- Two bars hold the lift's profile rails off a load port's upright, 110 mm left and right of its middle. One part should serve both sides.
- Datum: the upright's front face, at mid-travel.
- Rail: 15 mm wide, 530 mm long, nine M4 screws at 60 mm. Its carriages run 4.3 mm above the rail's seat and carry the lift plate 28 mm above it.
- The lift plate passes over the screw's supports, which stand 55 mm out from the upright.
- The lift plate is 150 mm high and travels 370 mm, with 1 mm to spare at each end. Bumpers 10 mm long then stop it; they sit on plates across the bars' ends.
- Load on a bar's lower end: half of the drive's 480 N and of the lift's weight of 140 N (estimate), acting 64 mm out from the upright.
- Two 5 mm dowels stand 7 mm out of the upright at ±150 mm, on the right only.
- Four M6 × 16 screws hold each bar, at ±90 and ±210 mm on its axis. They come from behind through the upright, which is 12 mm thick, with their heads sunk 6.5 mm.
- Room: 15 mm from the bar's axis toward the middle.
- 600 a year.

The lift plate has to clear supports 55 mm high. A bar 30 mm deep plus 28 mm of rail and carriage puts it at 58 mm, with 3 mm to spare.

The length follows from the stops: 370 + 150 + 2 × (10 + 1) = 542 mm. That lets the end plates bolt straight onto the bar's ends, with two M5 screws each. The lower stop pulls on the outer one with about 310 N × 64 / 22 = 900 N, which an M5 thread 11 mm deep holds.

The bar is milled from 6061. A shoulder 3 mm high runs along one edge, and the rail is pushed against it, so it lies straight without a gauge. Seat and shoulder are cut in one set-up. The carriages pass 1.3 mm above the shoulder.

The back has a hole and a slot for the dowels, and four M6 threads. On the left the dowel seats stay empty: that bar is set parallel to the right one.

CAD program (FreeCAD, mm):

```python
"""Rail bar."""

import math
import FreeCAD as App
import Part
from FreeCAD import Vector

UP, DOWN, FRONT, REAR = (Vector(*v) for v in ((0, 0, 1), (0, 0, -1), (0, -1, 0), (0, 1, 0)))
PITCH = {2.5: 0.45, 3: 0.5, 4: 0.7, 5: 0.8, 6: 1, 8: 1.25, 12: 1.75}


def both(half, middle=0):
    return (middle - half, middle + half)


def row(pitch, count, middle=0):
    return tuple(middle + pitch * (k - (count - 1) / 2) for k in range(count))


def bore(points, way, d, depth):
    """Holes into a face that looks along way."""
    return [Part.makeCylinder(d / 2, depth, p, way * -1) for p in points]


def blind_thread(points, way, m, depth):
    """Tapped holes, drilled three pitches deeper than their thread."""
    return bore(points, way, m, depth) + bore(points, way, round(m - PITCH[m], 1), depth + 3 * PITCH[m])


class Screws:
    """A pattern of screws. The points lie in the joint face, way points to the heads, grip is what they clamp, sink the counterbore."""

    def __init__(self, m, length, points, way, grip, sink=0):
        self.m = m
        self.length = length
        self.points = points
        self.way = way
        self.grip = grip
        self.sink = sink

    def tap(self):
        depth = math.ceil(2 * (self.length - self.grip + self.sink + 1.5 * PITCH[self.m])) / 2
        return blind_thread(self.points, self.way, self.m, depth)


class Guide:
    """Catalogue sizes of a profile rail."""

    def __init__(self, rail_w, rail_h, pitch, sink):
        self.rail_w = rail_w
        self.rail_h = rail_h
        self.pitch = pitch
        self.sink = sink


RAIL_15 = Guide(15, 15, 60, 5.3)
BUMPER_L = 10
DOWEL_D = 5
DOWEL_L = 14
DOWEL_DEEP = DOWEL_L / 2 + 1
DOWEL_SLIDE, DOWEL_SLOT_PLAY = 1.5, 0.02  # the second pin of a pair stands in a slot, with this room along and across it
LIFT_STROKE = 370
PLATE_T = 12
LIFT_RAIL_HOLES = 9
SLED_H = 150
LIFT_SPARE = 1  # from each end of the stroke to its bumpers
BAR_W, BAR_H, BAR_L, BAR_SHOULDER = 20, 30, LIFT_STROKE + SLED_H + 2 * (BUMPER_L + LIFT_SPARE), 3
BAR_SCREWS = Screws(6, 16, [Vector(0, 0, z) for z in both(90) + both(210)], REAR, PLATE_T, 6.5)
BAR_DOWELS = [Vector(0, 0, z) for z in both(150)]  # only the right bar is dowelled: the left one is set to it
LIFT_RAIL_SCREWS = Screws(4, 16, [Vector(0, -BAR_H, z) for z in row(RAIL_15.pitch, LIFT_RAIL_HOLES)], FRONT, RAIL_15.rail_h, RAIL_15.sink)
LIFT_STOP_SCREWS = [Screws(5, 16, [Vector(0, y, way.z * BAR_L / 2) for y in (-8, -22)], way, PLATE_T, 5.5) for way in (DOWN, UP)]


def block(x, y, z):
    return Part.makeBox(x[1] - x[0], y[1] - y[0], z[1] - z[0], Vector(x[0], y[0], z[0]))


def hole_and_slot(pins, way, d, depth):
    """Seats for two dowels in a face that looks along way: a hole, and a slot that points at it."""
    r = (d + DOWEL_SLOT_PLAY) / 2
    along = (pins[1] - pins[0]).normalize()
    side = way.cross(along) * r
    start = pins[1] - along * (DOWEL_SLIDE / 2)
    end = pins[1] + along * (DOWEL_SLIDE / 2)
    slot = Part.Wire([
        Part.LineSegment(start + side, end + side).toShape(),
        Part.Arc(end + side, end + along * r, end - side).toShape(),
        Part.LineSegment(end - side, start - side).toShape(),
        Part.Arc(start - side, start - along * r, start + side).toShape(),
    ])
    return bore(pins[:1], way, d, depth) + [Part.Face(slot).extrude(way * -depth)]


bar = block(both(BAR_W / 2), (-BAR_H, 0), both(BAR_L / 2))
shoulder = block((RAIL_15.rail_w / 2, BAR_W / 2), (-BAR_H - BAR_SHOULDER, 0), both(BAR_L / 2))  # the rail is pushed against this shoulder
bar = bar.fuse(shoulder).removeSplitter()

holes = hole_and_slot(BAR_DOWELS, REAR, DOWEL_D, DOWEL_DEEP)
for screws in (BAR_SCREWS, LIFT_RAIL_SCREWS, *LIFT_STOP_SCREWS):
    holes += screws.tap()
for hole in holes:
    bar = bar.cut(hole)

result = bar
Part.show(result)
```
